Carries the fixed half of an optical encoder behind a servo motor's rear bearing. Heights are from its seat; angles are seen from the rear.

- Seat: 20 mm pilot bore; M3 threads at radius 30 (0°) and 31 (180°). The room round it is 73 mm across.
- The encoder must turn at least 10° each way for phasing, then lock.
- Through the middle: a 10 mm shaft. A 33.2 mm glass disc spins with its lower face at 10 mm, on a hub 19 mm wide from 8 mm up.
- Infrared emitter, 5.4 mm across and 6 mm high, at radius 14.5, 270°, shining up through the disc. Its two leads go out to the side.
- Circuit board, 52 mm across, underside at 13 mm: 3.2 mm screw holes at radius 22 (90°, 210°, 330°), 2.1 mm locating holes at radius 23 (135°, 300°).
- About 90 °C, no load but its own mass.
- 3,000 a year.

Emitter, disc and board have to line up, so one moulded cup locates emitter and board and centres on the motor. PBT-GF30 is stiff and bears 90 °C.

- A 19.9 mm pilot, 2 mm long, centres the cup in the 20 mm bore and lets it turn.
- Two ears carry curved slots, 3.4 mm wide, that allow 12° each way. Their radii differ by 1 mm, so the base goes on one way only.
- The cup is 52 mm across with a 2 mm wall and a 2.2 mm floor. Its 13 mm height leaves 2 mm between a 1 mm disc and the board for the sensor.
- Three columns, 7 mm across, take thread-forming screws in 2.3 mm holes. They stand 1.9 mm or more clear of the disc.
- Two 2.05 mm pegs place the board. They aren't opposite each other, so the board can't be turned round.
- A collar 2.8 mm high holds the emitter, whose top ends 1.8 mm below the disc. A slot in the wall lets its leads out.

The model, in CadQuery:

```python
"""Encoder base. Base, emitter and board turn as one on the pilot until the two screws in the ears are tightened."""

import cadquery as cq
from math import cos, radians, sin, sqrt, tan


def polar(r, angle):
    return r * cos(radians(angle)), r * sin(radians(angle))


def slope(length, angle):
    return length * tan(radians(angle))


CLEARANCE_HOLE = {2.5: 2.9, 3: 3.4, 4: 4.5}
LEAD_IN = 0.5
ENCODER_D, ENCODER_PILOT_D, ENCODER_FLOOR, ENCODER_WALL, ENCODER_H = 52, 20, 2.2, 2, 13
ENCODER_M = 3
EAR_SCREWS = ((30, 0), (31, 180))
EAR_SPAN, EAR_W, EAR_T, EAR_R, TRIM = 70, 22, 3, 2, 12  # slotted ears: the encoder turns 12 degrees each way to phase the commutation
BOARD_SCREW_R = 22
COLUMN_D = 7
COLUMN_HOLE = 2.3
PEG_D = 2.05
PEG_H = 2.4
PEG_POST_D = 3.5
PEG_AT = [polar(23, angle) for angle in (135, 300)]
TRACK_R = 14.5
EMITTER_D = 5.4
SOCKET_H = 2.8
LEAD_SLOT_W = 3.4
ENCODER_PILOT_L = 2
ENCODER_PILOT_PLAY = 0.1
BOARD_SCREW_AT = [polar(BOARD_SCREW_R, 90 + 120 * k) for k in range(3)]


def turned(*points):
    """A solid of revolution about z from its (diameter, z) outline."""
    return cq.Workplane("XZ").polyline([(d / 2, z) for d, z in points]).close().revolve(360, (0, 0, 0), (0, 1, 0))


def ring(outside, bore, z0, z1):
    return turned((bore, z0), (outside, z0), (outside, z1), (bore, z1))


lean, inside = 2 * slope(ENCODER_H, 1), ENCODER_D - 2 * ENCODER_WALL
pilot = ENCODER_PILOT_D - ENCODER_PILOT_PLAY
base = (
    turned((pilot - 4, -ENCODER_PILOT_L), (pilot - 2 * LEAD_IN, -ENCODER_PILOT_L), (pilot, LEAD_IN - ENCODER_PILOT_L), (pilot, 0), (ENCODER_D, 0),
           (ENCODER_D - lean, ENCODER_H), (inside, ENCODER_H), (inside - lean, ENCODER_FLOOR), (pilot - 3.8, ENCODER_FLOOR))
    .edges()
    .filter(lambda e: abs(e.Center().z - ENCODER_FLOOR) < 1e-4)
    .fillet(ENCODER_WALL / 2)
)

columns = (
    cq.Workplane("XY", origin=(0, 0, ENCODER_FLOOR))
    .pushPoints(BOARD_SCREW_AT)
    .circle(COLUMN_D / 2)
    .pushPoints(PEG_AT)
    .circle(PEG_POST_D / 2)
    .extrude(ENCODER_H - ENCODER_FLOOR, taper=1)
)
base = base.union(columns)

screw_hole = turned((0, 0), (COLUMN_HOLE - 0.1, 0), (COLUMN_HOLE + 0.15, ENCODER_H), (0, ENCODER_H))
for x, y in BOARD_SCREW_AT:
    base = base.cut(screw_hole.translate((x, y, 0)))

peg = turned((0, 0), (PEG_D, 0), (PEG_D, PEG_H - LEAD_IN), (PEG_D - LEAD_IN, PEG_H), (0, PEG_H))
for x, y in PEG_AT:
    base = base.union(peg.translate((x, y, ENCODER_H)))

ear_x = sqrt((EAR_SPAN / 2) ** 2 - (EAR_W / 2) ** 2)
ears = (
    cq.Workplane("XY")
    .moveTo(ear_x, -EAR_W / 2)
    .threePointArc((EAR_SPAN / 2, 0), (ear_x, EAR_W / 2))
    .lineTo(-ear_x, EAR_W / 2)
    .threePointArc((-EAR_SPAN / 2, 0), (-ear_x, -EAR_W / 2))
    .close()
    .extrude(EAR_T)
    .edges("|Z")
    .fillet(EAR_R)
    .cut(cq.Workplane("XY").circle(ENCODER_D / 2 - ENCODER_WALL / 2).extrude(EAR_T))
)
for r, angle in EAR_SCREWS:
    near, far = r - CLEARANCE_HOLE[ENCODER_M] / 2, r + CLEARANCE_HOLE[ENCODER_M] / 2
    swing = (
        cq.Workplane("XY")
        .moveTo(*polar(near, angle - TRIM))
        .threePointArc(polar(near, angle), polar(near, angle + TRIM))
        .tangentArcPoint(polar(far, angle + TRIM), relative=False)
        .threePointArc(polar(far, angle), polar(far, angle - TRIM))
        .tangentArcPoint(polar(near, angle - TRIM), relative=False)
        .close()
        .extrude(EAR_T)
    )
    ears = ears.cut(swing)
base = base.union(ears)

# The emitter's socket, and a slot for its leads
base = base.union(ring(EMITTER_D + 3, EMITTER_D + 0.1, 0, SOCKET_H).translate((0, -TRACK_R, ENCODER_FLOOR)))
slot_bottom = LEAD_SLOT_W / 2 - slope(ENCODER_H, 1.5)
lead_slot = (
    cq.Workplane("XZ", origin=(0, -TRACK_R, ENCODER_FLOOR))
    .polyline([(-slot_bottom, 0), (slot_bottom, 0), (LEAD_SLOT_W / 2, ENCODER_H), (-LEAD_SLOT_W / 2, ENCODER_H)])
    .close()
    .extrude(ENCODER_D / 2)
)
base = base.cut(lead_slot)

result = base
```
